- Lower edge of a round floor robot's sliding bumper; it must keep the bumper from lifting off.
- Datum: robot's centre, z from the floor, angles from its right side, 90° ahead.
- Bumper above: underside at z 20, radius 162.8 to 165, from y -6 forward. Pilot holes for 2.2 mm screws at radius 162.2, at 3.5, 26, 66, 81, 99, 117, 135, 154 and 176.5°.
- Motion: 3 mm straight back at each knock.
- Robot's belly: underside at z 16 from radius 147 to 156.5, sloping down to z 10 at radius 128. It stays still.
- Four downward-looking drop sensors, 22 x 6 mm, centred at radius 152, at 15, 73, 107 and 165°. They must see the floor at both ends of the stroke.
- Side brush turning at x 107, y 95, with soft arms of 49 mm reach at z 4.8 to 7.4, and bristles under their tips that reach 73 mm.
- Knocks against furniture, wet floors. 30,000 a year.

The strip has to hook under a belly that stands still while the bumper slides, and that sets its section. A 2 mm lip runs inward at z 13.7 to 15.7, leaving 0.3 mm under the belly. Its edge is at radius 155, so it overlaps the belly by 1.5 mm at rest. Pushed back 3 mm it reaches 152 at the front, still outside the slope that starts at 147.

At each drop sensor the lip is cut back to radius 160. With the bumper pressed in, the edge then stands at 157, clear of the sensor's outer edge at 155.

From 29 to 63 degrees the lower 3.3 mm is cut away in an arch over the side brush. The outer face slopes from radius 163.4 out to 165, where it meets the bumper.

I mould it in ABS. Nine small bosses carry the screws, with their heads seated at z 14.9, 1.2 mm above the lip's underside. That alone would not hide them. A head is 4.2 mm wide and 1.8 mm high, so it would stand 0.6 mm below the strip. It also reaches radius 164.3, where the outer face is at 163.7 or less, so the pocket would break through and a low sill would meet steel. So each screw has a pad 6.5 mm across, trimmed at radius 165, that starts at z 12.9 and runs up to the bumper outside the wall, but only to the lip's top at z 15.7 inside it, to pass under the belly. The pocket is then 2 mm deep, sinks the head by 0.2 mm and keeps 0.5 mm of plastic on its outer side. The pad at 66° reaches 1 mm into a drop sensor's cut, but stays nearly 7 mm from the sensor with the bumper pressed in.

CAD program (build123d, mm):

```python
"""Bumper strip."""

import math
from build123d import *

DRAFT = 0.55  # on all moulded faces deeper than 3
WALL = 2.0
SMALL_CLEAR_D = 2.5
BODY_R = 165
FLOOR_Z = 20
BUMPER_END_Y = -6
STRIP_ANGLES, STRIP_SCREW_R, STRIP_Z, BRUSH_ARCH = (3.5, 26, 66, 81, 99, 117, 135, 154, 176.5), 162.2, 13.7, (29, 63)
CLIFF_ANGLES = (15, 73, 107, 165)
PAD_Z = 12.9  # lower end of the screws' pads
CUT = Mode.SUBTRACT
FRONT = Plane.XZ  # its z is -y


def polar(radius, angle, about=(0, 0)):
    return (about[0] + radius * math.cos(math.radians(angle)), about[1] + radius * math.sin(math.radians(angle)))


def facing_up(face):
    return face if face.normal_at().Z > 0 else -face


def poly(*corners):
    """An outline through corners (x, y) or (x, y, radius)."""
    face = facing_up(Face(Wire.make_polygon([c[:2] for c in corners])))
    for x, y, radius in (c for c in corners if len(c) > 2 and c[2]):
        face = face.fillet_2d(radius, [min(face.vertices(), key=lambda v: math.hypot(v.X - x, v.Y - y))])
    return face


def rect(x0, x1, y0, y1, radius=0):
    x0, x1 = sorted((x0, x1))
    return poly((x0, y0, radius), (x1, y0, radius), (x1, y1, radius), (x0, y1, radius))


def disc(diameter, at=(0, 0)):
    return Face(Wire.make_circle(diameter / 2, Plane((*at, 0))))


def discs(diameter, places):
    return [disc(diameter, at) for at in places]


def path(*points):
    """A closed outline of lines; a point in a list of its own is the middle of an arc."""
    edges, start, via = [], points[0], None
    for point in (*points[1:], points[0]):
        if isinstance(point, list):
            via = point[0]
            continue
        edges.append(Edge.make_three_point_arc(start, via, point) if via else Edge.make_line(start, point))
        start, via = point, None
    return facing_up(Face(Wire(edges)))


def sector(inner, outer, start, end):
    middle = (start + end) / 2
    return path(polar(inner, start), polar(outer, start), [polar(outer, middle)], polar(outer, end), polar(inner, end), [polar(inner, middle)])


def prism(outlines, start, end, draft=None, on=Plane.XY):
    """The outlines, drawn at start and extruded to end, narrowing by the draft."""
    draft = DRAFT * (abs(end - start) > 3) if draft is None else draft
    solids = []
    for face in (f for outline in (outlines if isinstance(outlines, list) else [outlines]) for f in outline.faces()):
        solid = Solid.extrude(Pos(0, 0, start) * facing_up(face), (0, 0, end - start))
        if draft:
            solid = solid.draft([f for f in solid.faces() if abs(f.normal_at().Z) < 0.01], Plane((0, 0, start), z_dir=(0, 0, end - start)), draft)
        solids.append(on.location * solid)
    return solids[0] if len(solids) == 1 else Compound(solids)


def spun(points, at=(0, 0), on=Plane.XY):
    """A section of (radius, z) corners, revolved."""
    return on.location * Pos(*at) * Solid.revolve(FRONT.location * poly(*points), 360, Axis.Z)


def pocket(outlines, start, end, draft=None, on=Plane.XY):
    add(prism(outlines, start, end, draft, on).solids(), mode=CUT)


def bore(outlines, start, end, on=Plane.XY):
    """A seat or short hole without draft."""
    pocket(outlines, start, end, 0, on)


STRIP_SCREWS = [polar(STRIP_SCREW_R, a) for a in STRIP_ANGLES]

with BuildPart() as strip:
    add(spun([(155, STRIP_Z), (163.4, STRIP_Z, 1), (BODY_R, FLOOR_Z), (163.2, FLOOR_Z), (162, STRIP_Z + WALL), (155, STRIP_Z + WALL)]) & prism(rect(-190, 190, BUMPER_END_Y, 190), FLOOR_Z + 1, STRIP_Z - 1))
    add(prism(discs(4.2, STRIP_SCREWS), FLOOR_Z, STRIP_Z + 1, -DRAFT))
    bore([sector(150, 160, a - 7, a + 7) for a in CLIFF_ANGLES], STRIP_Z - 1, STRIP_Z + 2.5)
    # pads that hide the screws' heads: up to the bumper outside the wall, to the lip's top inside it
    pad_room = spun([(155, PAD_Z), (BODY_R - 0.07, PAD_Z), (BODY_R, FLOOR_Z), (164, FLOOR_Z), (163, STRIP_Z + WALL), (155, STRIP_Z + WALL)])
    add(prism(discs(6.5, STRIP_SCREWS), FLOOR_Z, PAD_Z) & pad_room)
    pocket(sector(148, 172, *BRUSH_ARCH), STRIP_Z - 0.1, FLOOR_Z - 3, 40)  # the arch over the side brush
    pocket(discs(4.5, STRIP_SCREWS), PAD_Z - 0.5, STRIP_Z + 1.2)
    pocket(discs(SMALL_CLEAR_D, STRIP_SCREWS), STRIP_Z, FLOOR_Z + 1)

result = strip.part
```
